- Job: carry a pilot's camera on the hollow front wall of a drone, facing straight ahead.
- Datum: the lens axis on the camera's flat back; z up, depth rearward.
- Camera: 66 g. Its back has corners at (±50.5, 21.5), (±55, -2) and (±44, -21.5). Two M3 threads, 6 mm deep, at x = ±25.
- The screws are M3x20, put in from inside the body, each with a 1 mm bonded seal under its head.
- Wall: 1.6 mm PC-ABS. Outer face 14.9 mm deep at the datum, sloping 11° further back toward the bottom, hollow in plan with a radius of about 165 mm. It has 8 mm holes at x = 0 and ±25; the middle one is for the camera's 3 mm lead, which a slit rubber bush, 8.6 mm across and 6 mm long, seals against the rain. The bush sits in the seat's hole and the wall's, from 12 to 18 mm behind the camera.
- The seat must not show from in front.
- Load: 2 g sideways in a hard landing. Rain outside.
- 120 a year.

The gap behind the camera varies from about 3 mm at its upper corners to 19 mm at the bottom middle. One piece of powder-printed PA12 fills it, with a flat front and a back that follows the wall less a 0.15 mm glue line.

A solid block would be needless mass behind 66 g, so a 68 x 34 mm window is left open, crossed by a band 12 mm high. What remains is a rim, 3.5 mm thick at top and bottom, set 1 mm inside the camera's outline so that it stays hidden.

The band carries the screws and the 8 mm lead hole. Two 7.4 mm spigots pass through the wall and end 15 mm behind the camera, about level with the wall's inside. The seals press on these ends, so the screws clamp nylon and not the thin sheet. An M3x20 screw then enters the camera by 20 - 15 - 1 = 4 mm.

The model, in CadQuery:

```python
"""Nose seat. Bonded into the hollow of the front flank, behind the nose camera; its spigots take the screws.
The origin is the middle of the drone, at the seam of its shells; the brief's datum lies at (0, -108, -24.5). z points up and y rearward."""

import math
import cadquery as cq

SEAM = 229.5
BOND = 0.15
FLANK, FLANK_R = 98, 160  # the four concave flanks: distance from the centre, radius
NECK = (314, 11.5)
WALLS = [(0, 10), (110, 12), (160, 20), (240, 25)]  # draft of the lower skin, by distance along the arm
LEAD_HOLE = 8
SPIGOT = 7.4
NOSE_BACK = -108
NOSE_Z = 205
NOSE_SCREW_X = 25
NOSE_BOSS = -93
NOSE_FACE = [(50.5, 21.5), (55, -2), (44, -21.5)]  # corners of the nose camera, from its lens


def between(rows, x):
    """The value of a table at x."""
    (a, p), (b, q) = next(pair for pair in zip(rows, rows[1:]) if x <= pair[1][0])
    return p + (q - p) * (x - a) / (b - a)


def flank_half(grow, depth=50, reach=40, count=28):
    """The space inside the drafted wall of the front flank, from its middle to the arm, moved outward by grow."""
    centre = (FLANK + FLANK_R) / math.sqrt(2)
    dx, dy = centre - NECK[0], centre - NECK[1]
    taper = math.atan2(dy, dx) + math.asin(FLANK_R / math.hypot(dx, dy)) - math.pi
    ribs = []
    for k in range(count + 1):
        angle = (math.pi / 4 + taper) * k / count
        along_arm = centre - FLANK_R * math.cos(math.pi / 4 + angle)
        draft = math.radians(between(WALLS, along_arm))
        foot = FLANK_R - grow / math.cos(draft)
        rib = [
            (foot, 0),
            (foot + depth * math.tan(draft), -depth),
            (FLANK_R + reach, -depth),
            (FLANK_R + reach, 0),
        ]
        ribs.append(cq.Wire.makePolygon(
            [cq.Vector(r * math.sin(angle), r * math.cos(angle) - FLANK - FLANK_R, z) for r, z in rib],
            close=True,
        ))
    return cq.Workplane(obj=cq.Solid.makeLoft(ribs))


def front():
    """A plane across the back of the nose camera, facing forward, centred on its lens."""
    return cq.Workplane("XZ", origin=(0, NOSE_BACK, NOSE_Z - SEAM))


def nose_face(inset):
    right = [(x - inset, z - math.copysign(inset, z)) for x, z in NOSE_FACE]
    return [(-x, z) for x, z in right] + right[::-1]


# frame with a bar across it
part = (
    front().polyline(nose_face(1)).close().extrude(-26)
    .edges("|Y").fillet(3)
    .cut(front().rect(68, 34).extrude(-26))
    .union(front().rect(70, 12).extrude(-26))
)

# hollow of the flank
flank = flank_half(BOND)
part = part.cut(flank).cut(flank.mirror("YZ"))

# spigots
screws = [(-NOSE_SCREW_X, 0), (NOSE_SCREW_X, 0)]
part = part.union(front().pushPoints(screws).circle(SPIGOT / 2).extrude(NOSE_BACK - NOSE_BOSS))

# screw holes and lead hole
part = part.cut(front().pushPoints(screws).circle(1.7).extrude(-26))
part = part.cut(front().circle(LEAD_HOLE / 2).extrude(-26))

result = part
```
